A motor's holding brake squeezes a lined disc between two flat steel faces. Two of these linings, one on each side of the disc, do the gripping.

Datum: the shaft's axis.
- Disc: steel, 40.4 mm in diameter and 1.4 mm thick. A lining goes on each face.
- With both linings on, the disc fills the 4.0 mm between the steel faces.
- One steel face has a 30 mm bore; the other is whole at that radius.
- Three fixed posts stand outside the disc, their inner sides 20.4 mm from the axis.
- Springs press with 102 N.
- Holding torque: at least 1.0 N m when new, and 0.65 N m if friction falls to 0.2.
- It holds at standstill and isn't used for regular stops. It must stand the heat of a motor.
- Quantity: 60,000 a year.

With the spring force given, torque comes only from friction and radius, so the lining sits as far out as it can. It runs to the disc's own 40.4 mm, 0.2 mm inside the posts. The inside is 32 mm: that keeps the mean radius at 18.1 mm and lies wholly on the steel face with the 30 mm bore.

At a friction of 0.35, two faces hold 0.35 × 102 × 2 × 0.0181 = 1.3 N m. At 0.2 they hold 0.74 N m. The pressure is 102 / 478 mm² = 0.21 MPa, which is light.

The material is bakelite, a phenolic that doesn't soften in a warm motor; its grade must be proven to give that friction. Rings are pressed and cured in a shut mould, then faced to 1.3 mm. Facing removes the resin skin, which would grip poorly at first, and sets the thickness on which the brake's gap depends.

The part in CadQuery (millimetres):

```python
"""Brake lining."""

import cadquery as cq

LINING_T = 1.3
DISC_D = 40.4
LINING_ID = 32

result = (
    cq.Workplane("XY")
    .circle(DISC_D / 2)
    .circle(LINING_ID / 2)
    .extrude(LINING_T)
)
```
